To hold a robot on a window, a fan must draw damp air at 4 l/s and 3 kPa; this is its bladed wheel, turning at 22,000 rpm, clockwise seen from the motor. Measured down from the plate under the motor, screw heads hang to 2.1 mm between radii of 8.5 and 13.5 mm, a knurled brass hub 5 mm across with a waist reaches from 1.2 to 10.7 mm, and a flat shroud with a 24 mm eye closes the blades' lower ends at 10.2 mm, with grooves 0.5 mm deep for them. The casing comes within 31.5 mm of the axis, and 50,000 fans are built a year.

Pressure comes from tip speed. At 60 mm across, the wheel's edge runs at 69 m/s. The blades end at 57.8 mm across, where they run at 67 m/s, and ρu² is 5.3 kPa, of which 3 kPa is a little over half. The wheel's edge leaves 1.5 mm to the casing.

Nine blades, 1.4 mm thick, sweep back by 62°. They leave a 6 mm high channel, and stand 0.5 mm longer to enter the shroud's grooves for welding.

Glass-filled nylon is stiff and light: 1,360 kg/m³ x 69² gives a spinning stress of the order of 6.5 MPa. The wheel is moulded round the brass hub, whose knurl and waist lock it.

The back disc is 1.5 mm thick and passes 0.6 mm under the screw heads. Near its edge a rim 2 mm wide and 1.2 mm high gives stock to mill away for balance.

CAD program (CadQuery, mm):

```python
"""Impeller. z points up to the motor; the underside of the plate under the motor lies on z = 27.7."""

from math import cos, degrees, radians, sin, tan
import cadquery as cq

DRAFT = 0.6
LEAD_IN = 0.3
IMPELLER_D, EYE_D, BLADES, BLADE_H, BLADE_SWEEP, BLADE_SEAT = 60, 24, 9, 6, 62, 0.5
SHROUD_Z, SHROUD_T, BACK_T = 16.1, 1.4, 1.5
BACK_Z = SHROUD_Z + SHROUD_T + BLADE_H
HUB_Z, HUB_L, HUB_D, HUB_BORE, HUB_NECK, HUB_NECK_L = 17, 9.5, 5, 2.99, 4.5, 1.5
BALANCE_R, BALANCE_W, BALANCE_H = 28.5, 2, 1.2  # the welded impeller is balanced on its motor to G6.3, by milling this rim


def turned(*profile):
    """Revolves a profile of (radius, z) about z."""
    return cq.Workplane("XZ").polyline(profile).close().revolve(360, (0, 0, 0), (0, 1, 0))


def polar(r, angle):
    return (r * cos(radians(angle)), r * sin(radians(angle)))


def make_blade(thickness):
    """Curved backward, for an impeller that turns clockwise seen from the top."""
    r0, r1 = EYE_D / 2 + 2, IMPELLER_D / 2 - 1.8
    middle = cq.Edge.makeThreePointArc(
        cq.Vector(*polar(r0, 0)),
        cq.Vector(*polar((r0 + r1) / 2, 0.56 * BLADE_SWEEP)),
        cq.Vector(*polar(r1, BLADE_SWEEP)),
    )
    centre, radius = middle.arcCenter(), middle.radius()
    angle = degrees(middle.Length() / radius)

    # the section across the inner end of the blade: x away from the centre of the arc, y up
    outward = cq.Vector(r0, 0, 0) - centre
    section = cq.Plane((r0, 0, BACK_Z), outward, outward.cross(cq.Vector(0, 0, 1)))
    height = BLADE_H + BLADE_SEAT
    root = thickness / 2
    tip = root - height * tan(radians(DRAFT))

    blade = (
        cq.Workplane(section)
        .polyline([(-root, 0), (root, 0), (tip, -height), (-tip, -height)])
        .close()
        .revolve(angle, (-radius, 0, 0), (-radius, 1, 0))
    )
    # round ends
    inner_end = (
        cq.Workplane(section)
        .polyline([(0, 0), (-root, 0), (-tip, -height), (0, -height)])
        .close()
        .revolve(180, (0, 0, 0), (0, 1, 0))
    )
    outer_end = (
        cq.Workplane(section)
        .polyline([(0, 0), (root, 0), (tip, -height), (0, -height)])
        .close()
        .revolve(180, (0, 0, 0), (0, 1, 0))
        .rotate((centre.x, centre.y, 0), (centre.x, centre.y, 1), angle)
    )
    return blade.union(inner_end).union(outer_end)


def make_impeller_hub():
    """Knurled, and moulded into the impeller."""
    r, top, neck = HUB_D / 2, HUB_Z + HUB_L, HUB_Z + (HUB_L - HUB_NECK_L) / 2
    return (
        turned((0, HUB_Z), (r, HUB_Z), (r, neck), (HUB_NECK / 2, neck), (HUB_NECK / 2, neck + HUB_NECK_L), (r, neck + HUB_NECK_L), (r, top), (0, top))
        .faces(">Z").workplane().hole(HUB_BORE)
        .faces(">Z").edges(cq.selectors.RadiusNthSelector(0)).chamfer(LEAD_IN)
    )


back, top = BACK_Z + BACK_T, HUB_Z + HUB_L
impeller = turned((2, HUB_Z), (HUB_D, HUB_Z), (HUB_D + 0.1, BACK_Z - 1), (HUB_D + 1, BACK_Z), (IMPELLER_D / 2, BACK_Z), (IMPELLER_D / 2, back), (HUB_D + 0.1, back), (HUB_D, top), (2, top))
impeller = impeller.union(
    turned((BALANCE_R - BALANCE_W, back), (BALANCE_R, back), (BALANCE_R - 0.1, back + BALANCE_H), (BALANCE_R - BALANCE_W + 0.1, back + BALANCE_H))
)
blade = make_blade(1.4)
for i in range(BLADES):
    impeller = impeller.union(blade.rotate((0, 0, 0), (0, 0, 1), i * 360 / BLADES))
impeller = impeller.cut(make_impeller_hub())

result = impeller
```
